A small drone needs 800,000 rotor shafts a year. The shaft stands upright, joins a gear below to a propeller seat above, and turns at up to 6,000 rpm. Heights are from the gear's underside.

The acetal gear has a 4.4 mm long hub with a 1.52 mm bore, flared to 2.02 mm over the lowest 0.3 mm, and is pushed on from above. Two oil-filled bronze bushes of 1.5 mm bore stand at 4.6 to 7.6 mm and 23.1 to 26.1 mm. The acetal propeller seat has its underside at 26.3 mm and a 1.22 mm bore, 4.6 mm deep. It goes on last, after the shaft has been pushed up through the bushes. Both plastic pieces must turn with the shaft without glue.

Peak torque is 6 mN·m. The propeller pulls upward with 0.43 N, which must reach the gear's hub and from there the lower bush. There is 3 mm free below the gear.

The order of fitting sets the steps. The diameter falls from 1.6 mm in the gear to 1.46 mm in the bushes and 1.3 mm in the propeller seat, so each piece passes the section above its own.

Knurls on the lower and upper seats bite into the acetal with 0.08 mm of interference. At the tip, 6 N·mm on a 0.65 mm radius is only about 9 N to hold. A ø2.6 × 0.7 mm head under the gear carries the upward pull into the hub, so that does not depend on the gear's press fit. The propeller seat has only its press fit to pass the pull into the tip, but 0.43 N over some 16 mm² of knurl is just 0.03 MPa.

The shaft is headed from 420 stainless wire, which forms the head without cutting a 2.6 mm bar down to size. It is then knurled and hardened, and the journal is ground for 0.04 mm of clearance in the bronze. The journal keeps its full diameter to 26.05 mm, 0.05 mm short of the upper bush's top, and tapers to the tip at 26.3 mm. A shim under the propeller seat sets the end play as it is pressed on. Overall length is 31.5 mm.

The part in CadQuery (millimetres):

```python
"""Rotor shaft."""

import cadquery as cq

POD_SEAM = -1.5
TOWER_TOP = 19.0
BUSH_FLANGE = 0.5
END_PLAY = 0.4                          # of the rotor shaft; the propeller seat is pressed on against a shim
WHEEL_HUB_L = 4.4
WHEEL_Z = POD_SEAM - BUSH_FLANGE - END_PLAY / 2 - WHEEL_HUB_L
JOURNAL_D, KNURL_D, TIP_D, TIP_L, SHAFT_HEAD_D, SHAFT_HEAD_H = 1.46, 1.6, 1.3, 4.5, 2.6, 0.7
SEAT_Z = TOWER_TOP + BUSH_FLANGE + END_PLAY / 2


def shaft_profile(journal=JOURNAL_D):
    """z = 0 under the large gear: head, knurled gear seat, journal, knurled tip."""
    shoulder, gear_seat = SEAT_Z - WHEEL_Z, WHEEL_HUB_L - 0.5
    return [(0, -SHAFT_HEAD_H), (SHAFT_HEAD_D / 2 - 0.25, -SHAFT_HEAD_H), (SHAFT_HEAD_D / 2, 0.25 - SHAFT_HEAD_H), (SHAFT_HEAD_D / 2, 0), (KNURL_D / 2 + 0.15, 0), (KNURL_D / 2, 0.2),
            (KNURL_D / 2, gear_seat), (journal / 2, gear_seat + 0.3), (journal / 2, shoulder - 0.25), (TIP_D / 2, shoulder), (TIP_D / 2, shoulder + TIP_L - 0.3),
            (TIP_D / 2 - 0.2, shoulder + TIP_L), (0, shoulder + TIP_L)]


shaft = cq.Workplane("XZ").polyline(shaft_profile()).close().revolve(360, (0, 0, 0), (0, 1, 0))

result = shaft
```
